Adapter between a gearmotor's shaft and a stock plastic wheel on an indoor robot.

Requirements, measured outward from a plane 1 mm outside the gearbox boss:
- Shaft: 8 mm diameter, 7 mm over the flat, which runs from 0.3 mm to the shaft's end at 20 mm.
- Wheel: the inner face of its web lies at 20 mm. The web is 3 mm thick with a 12.7 mm bore and three sleeved holes for M4 screws on a 30 mm circle. The screws come from outside.
- Ribs on the web's inner face start at 22 mm radius; stay inside them.
- The gearbox boss doesn't turn, so keep clear of it.
- Torque: up to 4.5 N m, reversing often, with no play allowed, because wheel position is measured on the shaft.
- The wheel carries up to 100 N.
- It must come off with hand tools.
- 400 a year.

Reversing torque with no play rules out a plain D bore, which would hammer loose. I combine a D bore with a clamp. The flat carries the torque: 4.5 N m acts at about 1.8 mm from the axis, which gives 2,500 N over 2.65 x 19 mm, or 50 MPa on average. That suits 6061-T6. A 1.6 mm slit and one M4 cross screw then close the bore on the shaft.

The hub is turned from bar and its bore broached. The slit and screw seat are milled last, so the bore is cut while the body is still whole. The neck is 24 mm in diameter, which leaves room for the screw 7.5 mm from the axis, with its head seated in an 8 mm pocket.

The flange is 40 mm across, inside the ribs, and 6 mm thick for the three M4 threads. These sit at 60, 180 and 300 degrees, clear of the slit. A 12.5 mm spigot centres the wheel and stops 0.5 mm short of the web's outer face.

CAD program (FreeCAD, mm):

```python
"""Hub. Wheel adapter: its D bore stops on the end of the shaft's flat, and a screw across the slit draws it shut"""

import math

import FreeCAD as App
import Part
from FreeCAD import Vector

CLEAR = {2: 2.2, 2.5: 2.7, 3: 3.4, 4: 4.5, 5: 5.5}  # clearance holes
RIM_WALL = 3
HUB_D, HUB_FLANGE_D, HUB_FLANGE_T, HUB_PILOT, HUB_PCD, HUB_L = 24, 40, 6, 12.7, 30, 20
HUB_SPIGOT = HUB_PILOT - 0.2
HUB_TOP = HUB_L + RIM_WALL - 0.5
HUB_SCREW_ANGLES = (60, 180, 300)
SLIT_W, SLIT_PAST, CLAMP_X, CLAMP_Z, CLAMP_SEAT, CLAMP_POCKET = 1.6, 8, 7.5, 7, 4.5, 8  # the hub's clamp
SHAFT_D = 8
FLAT_DEEP = 1
EDGE = 0.3


def shaft_section(play=0):
    """The gearmotor's D shaft; its flat faces +y."""
    r = (SHAFT_D - play) / 2
    flat_y = r - FLAT_DEEP
    flat_x = math.sqrt(r**2 - flat_y**2)
    left, right = Vector(-flat_x, flat_y, 0), Vector(flat_x, flat_y, 0)
    arc = Part.Arc(left, Vector(0, -r, 0), right).toShape()
    flat = Part.LineSegment(right, left).toShape()
    return Part.Face(Part.Wire([arc, flat]))


neck = HUB_L - HUB_FLANGE_T
profile = [
    (0, 0),
    (0, HUB_TOP),
    (HUB_SPIGOT / 2 - EDGE, HUB_TOP),
    (HUB_SPIGOT / 2, HUB_TOP - EDGE),
    (HUB_SPIGOT / 2, HUB_L),
    (HUB_FLANGE_D / 2 - EDGE, HUB_L),
    (HUB_FLANGE_D / 2, HUB_L - EDGE),
    (HUB_FLANGE_D / 2, neck + EDGE),
    (HUB_FLANGE_D / 2 - EDGE, neck),
    (HUB_D / 2, neck),
    (HUB_D / 2, EDGE),
    (HUB_D / 2 - EDGE, 0),
    (0, 0),
]
outline = Part.makePolygon([Vector(x, 0, z) for x, z in profile])
hub = Part.Face(outline).revolve(Vector(0, 0, 0), Vector(0, 0, 1), 360)

hub = hub.cut(shaft_section().extrude(Vector(0, 0, HUB_TOP)))
hub = hub.cut(Part.makeCone(SHAFT_D / 2 + EDGE, 0, SHAFT_D / 2 + EDGE))

for angle in HUB_SCREW_ANGLES:
    a = math.radians(angle)
    base = Vector(HUB_PCD / 2 * math.cos(a), HUB_PCD / 2 * math.sin(a), neck)
    hub = hub.cut(Part.makeCylinder(2, HUB_FLANGE_T, base))  # M4

clamp = Vector(CLAMP_X, 0, CLAMP_Z)
hub = hub.cut(Part.makeCylinder(2, HUB_D, clamp, Vector(0, -1, 0)))  # M4
hub = hub.cut(Part.makeCylinder(CLEAR[4] / 2, HUB_D, clamp, Vector(0, 1, 0)))
hub = hub.cut(Part.makeCylinder(CLAMP_POCKET / 2, HUB_D, clamp + Vector(0, CLAMP_SEAT, 0), Vector(0, 1, 0)))

hub = hub.cut(Part.makeBox(HUB_FLANGE_D, SLIT_W, HUB_TOP, Vector(-SLIT_PAST, -SLIT_W / 2, 0)))

result = hub.removeSplitter()
Part.show(result)
```
